- Fills the sideways gap at the end of a pivot in a robot's welded lifting arms.
- Axle: 24.94 mm in diameter.
- On one side is the flange of a bronze bush with graphite plugs, 40 mm across (in two of the places, a steel hub 44 mm across with a 32 mm bore). On the other is a steel face, also 40 mm across.
- The gap is nominally 4.5 mm, but welding varies it by 3 mm either way. About 0.5 mm of free play should remain.
- Side load: 0.5 kN when the machine stands across a 10° slope. The pivot swings slowly.
- Water and soot get in, and nobody greases it.
- 14 in each machine, 140 a year.

Machining every welded frame to width would cost more than choosing a washer at assembly. The part is therefore a flat ring, 4 mm thick as nominal, made up in thicknesses from 1 to 7 mm in 0.5 mm steps. The fitter measures the gap and picks the one that leaves the play.

I laser-cut it from 304 sheet, in the stocked thicknesses of 1, 1.5, 2, 2.5, 3, 4, 5 and 6 mm. For 3.5, 4.5, 5.5, 6.5 and 7 mm the fitter lays two rings together, such as 4 and 2.5 mm for 6.5 mm. Rust would roughen the face and wear the bronze, and paint would rub off. The bush brings its own graphite, so no grease is needed there. Against the two steel hubs the washer runs dry, but slowly and under little load.

The outside is 40 mm, no wider than any neighbouring face, so no edge hangs over. The 25.4 mm bore floats on the axle. The ring's area is 750 mm², so 500 N presses with only 0.7 MPa. Against the two hubs, with their 32 mm bore, only 450 mm² bears, and the pressure is 1.1 MPa, which is still low.

The part in build123d (millimetres):

```python
"""Thrust washer. It floats just beyond a bush's flange."""

from build123d import *

LEAD_IN = 0.5
PIN_D = 25
BOSS_D = 40
BUSH_FLANGE = 2.5
THRUST_T, THRUST_PLAY = 4, 0.5  # a washer at each end of each pivot, chosen from 1 to 7 in steps of 0.5, takes up the +/-3 of the welded frames


def outline(points, radius=0, plane=Plane.XY):
    """A polygon with rounded corners; a third number is a corner's own radius."""
    with BuildSketch(plane) as sketch:
        Polygon(*[point[:2] for point in points], align=None)
        for x, y, r in ((*point, radius)[:3] for point in points):
            if r:
                fillet(sketch.vertices().sort_by_distance((x, y, 0))[0], r)
    return sketch.sketch


def lathe(half_section, mode=Mode.ADD):
    """Revolves (diameter, z) points about z."""
    revolve(outline([(d / 2, z) for d, z in half_section], plane=Plane.XZ), Axis.Z, mode=mode)


def stepped(*steps, edge=LEAD_IN, inside=False):
    """(diameter, z) points of steps (diameter, from, to), with a chamfer at both ends."""
    points, way = [(d, z) for d, start, end in steps for z in (start, end)], 2 * edge if inside else -2 * edge
    (d0, z0), (d1, z1) = points[0], points[-1]
    return [(d0 + way, z0), (d0, z0 + edge), *points[1:-1], (d1, z1 - edge), (d1 + way, z1)] if edge else points


def turned(outside, bore=None):
    """A round body from its outside and its bore, both listed with z rising."""
    lathe(outside + (bore[::-1] if bore else [(0, outside[-1][1]), (0, outside[0][1])]))


def ring(outside, bore, z0, z1):
    with BuildPart() as piece:
        turned(stepped((outside, z0, z1), edge=0), stepped((bore, z0, z1), edge=0))
    return piece.part


back = BUSH_FLANGE + THRUST_PLAY / 2

result = ring(BOSS_D, PIN_D + 0.4, back, back + THRUST_T)
```
